Between a robot's roll reducer and its forearm sits a coupling ring, 300 a year. It must pass 98 N m of torque and a tilting moment of up to 770 N m. Count z from the reducer's output face. That face is 76 mm across, has twelve M5 threads on a 57 mm circle and stands 4 mm proud of the housing, whose lip seal is 85 mm across and mustn't be hit by coolant. The forearm's face lies at z = 12; it has an 80 mm bore, 5 mm deep, and eight M5 screws on a 112 mm circle, 17° to each side of four axes at right angles. A cable sleeve, 28 mm across, comes through the middle from the reducer's side and needs a 27 mm seat, 13 mm long, with an edge at the forearm's end that its barb, 27.88 mm across, can snap over. A 5 mm pin at the rim marks zero. Nothing may exceed 130 mm across.

The load passes between two bolt circles, so the piece is a thick turned disc. 6061-T6 is light, and strong enough: the moment pulls the worst inner screw with 4 × 770 / (12 × 0.057 m) = 4.5 kN and the worst outer one with 4 × 770 / (8 × 0.112 m) = 3.4 kN.

The body is 127 mm across and 12 mm thick, and all 12 mm are threaded for the forearm's M5 screws. A 79.97 mm spigot, 4 mm high, centres the forearm. The inner screws sink their heads into 10 mm counterbores, flush with the spigot's end.

On the reducer's side, a collar with a 76 mm bore centres the ring on the output. It is 86 mm across and 3 mm deep, so it covers the seal and stops 1 mm short of the housing.

The middle is bored 27 mm for the sleeve, and opens to 38 mm on the reducer's side, where the sleeve's shoulder meets the seat. The barb springs out at the spigot's end and holds on a square edge, broken by 0.1 mm at most: a 0.5 mm chamfer, like that of the collar's bore, would open this edge to 28 mm, so the 27.88 mm barb would sink in and bear only on a 45° slope. A 5 mm notch in the rim takes the zero pin.

CAD program (FreeCAD, mm):

```python
"""Output ring."""

import math
import FreeCAD as App
import Part
from FreeCAD import Vector

CLEAR = {3: 3.4, 4: 4.5, 5: 5.5, 6: 6.6, 8: 9, 10: 11, 12: 13.5, 16: 18}
SLIP = 0.03  # what an h7 spigot is smaller than its H7 bore
ZERO_D = 5  # diameter of the pin that marks zero


def polar(r, angle):
    return r * math.cos(math.radians(angle)), r * math.sin(math.radians(angle))


def ring(z, circle, count):
    return [Vector(*polar(circle / 2, 360 * k / count), z) for k in range(count)]


def spots(z, points):
    return [Vector(x, y, z) for x, y in points]


ROLL_OUT = (76, 21, 57, 12)
ROLL_HOLLOW = 38
SLEEVE_SEAT = (27, 13)  # diameter, length; its edge at the spigot's end stays square, as the sleeve's barb holds there
RING_X = (-110, -122)
RING_D = 127
RING_PILOT = 80
RING_T = RING_X[0] - RING_X[1]
RING_SPIGOT = 4
RING_COLLAR = (86, 3)
FOREARM_RING = [polar(56, a + s) for a in range(0, 360, 90) for s in (-17, 17)]
RING_TAPS = (spots(RING_T, FOREARM_RING), 5, RING_T)
RING_HOLES = (ring(RING_T - 1, *ROLL_OUT[2:]), CLEAR[5], RING_T - 1, (10, RING_SPIGOT + 2))
RING_NOTCH = Vector(RING_D / 2, 0, 0)


def rod(d, low, high, at=Vector()):
    return Part.makeCylinder(d / 2, high - low, at + Vector(0, 0, low))


def turned(points):
    """A half section (radius, z) turned about z."""
    outline = [Vector(r, 0, z) for r, z in points]
    face = Part.Face(Part.makePolygon(outline + outline[:1]))
    return face.revolve(Vector(0, 0, 0), Vector(0, 0, 1), 360)


def bore(d, depth, z, lead=0.5, over=12):
    """A seat that goes up from height z, with a lead-in chamfer."""
    return turned([(0, z + depth), (d / 2, z + depth), (d / 2, z + lead), (d / 2 + lead, z), (d / 2 + lead, z - over), (0, z - over)])


def drill(places, d, depth, seat=()):
    """Tools for like through holes. Each place lies on the face where the screw bears or enters.

    seat is the counterbore: diameter, height above the place.
    """
    tools = [rod(d, -depth - 2, 1.5, p) for p in places]
    if seat:
        tools += [rod(seat[0], 0, seat[1], p) for p in places]
    return tools


(collar, deep), spigot, top = RING_COLLAR, (RING_PILOT - SLIP) / 2, RING_T + RING_SPIGOT
piece = turned([
    (0, -deep), (collar / 2, -deep), (collar / 2, 0),
    (RING_D / 2 - 1, 0), (RING_D / 2, 1), (RING_D / 2, RING_T - 1), (RING_D / 2 - 1, RING_T),
    (spigot, RING_T), (spigot, top - 0.5), (spigot - 0.5, top), (0, top),
])
piece = piece.cut(bore(ROLL_OUT[0], deep, -deep))
piece = piece.cut(rod(ROLL_HOLLOW, -1, top - SLEEVE_SEAT[1]))
piece = piece.cut(rod(SLEEVE_SEAT[0], 0, top + 1))
piece = piece.cut(rod(ZERO_D, 0, RING_T, RING_NOTCH))
piece = piece.cut(drill(*RING_TAPS) + drill(*RING_HOLES))

result = piece.removeSplitter()
Part.show(result)
```
